Needed: a small board that joins two hair-thin coil circuits to a bench supply, 20 a year. Students will also solder their own test leads to it, on a 2.54 mm grid.

Datum: the middle of the grid column nearest the arm; x points away from the arm.
- The arm's frame ends at x -2.1. Leave a gap to it.
- Four solder posts with 0.8 mm tails take the coil wires, and must stand on the grid within 3 mm of the datum in y. They stand under the board, and their tails are soldered on top.
- A four-pin socket at x 9.6 has 0.5 mm pins in a row along y, 1.5 mm apart. It sits on top of the board, and its pins are soldered below.
- Two M2 screws with 4 mm heads, at x 9.6, y ±6.8, hold the board in a plate that ends at x 12.6. The plate lies against the board's upper face, except for an open notch over y ±4.2.
- Each coil needs a 22 ohm resistor, size 1206, in series.

Each circuit carries 75 mA at 6 V.

The board is ordinary 1 mm FR4, with copper on both faces and plated holes for the grid and the socket, since the posts are soldered on top and the socket below. 75 mA asks nothing special of the copper.

It measures 14.3 x 19 mm. Its inner edge lies at x -1.7, which leaves 0.4 mm to the arm, and its outer edge is flush with the plate that carries it.

Three columns of seven holes form the grid. Four take the posts. Of the other 17, the five over the plate's notch are free for the students, enough for a lead to each of the four coil ends. The plate closes the 12 at y ±5.08 and ±7.62 from behind, so no lead can pass through those once the board is mounted. All are 1 mm, which suits the 0.8 mm tails and ordinary test wire.

The socket's holes are 0.7 mm for its 0.5 mm pins. The screw holes are 2.2 mm; the heads stay 2 mm from the nearest grid hole and inside the board's edge. Between the grid and the socket there is room for the two resistors. The corners have a radius of 1.5 mm, so that a milled recess can take the board.

The model, in build123d:

```python
"""Pad board."""

from build123d import *

BOARD_T = 1
BOARD_IN, BOARD_OUT, BOARD_W = 1.7, 12.6, 19  # edges toward the arm and away from it, and width
BOARD_CORNER = 1.5
PAD_PITCH, PAD_COLUMNS, PAD_ROWS = 2.54, 3, 7
PAD_HOLE = 1
SCREW_X, SCREW_Y = 9.6, 6.8
SCREW_HOLE = 2.2
SOCKET_X = 9.6
SOCKET_PITCH, SOCKET_PINS = 1.5, 4
SOCKET_HOLE = 0.7

with BuildPart() as board:
    with BuildSketch():
        with Locations((-BOARD_IN, 0)):
            RectangleRounded(BOARD_IN + BOARD_OUT, BOARD_W, BOARD_CORNER, align=(Align.MIN, Align.CENTER))
        with GridLocations(PAD_PITCH, PAD_PITCH, PAD_COLUMNS, PAD_ROWS, align=(Align.MIN, Align.CENTER)):
            Circle(PAD_HOLE / 2, mode=Mode.SUBTRACT)
        with Locations((SOCKET_X, 0)), GridLocations(0, SOCKET_PITCH, 1, SOCKET_PINS):
            Circle(SOCKET_HOLE / 2, mode=Mode.SUBTRACT)
        with Locations((SCREW_X, 0)), GridLocations(0, 2 * SCREW_Y, 1, 2):
            Circle(SCREW_HOLE / 2, mode=Mode.SUBTRACT)
    extrude(amount=BOARD_T)

result = board.part
```
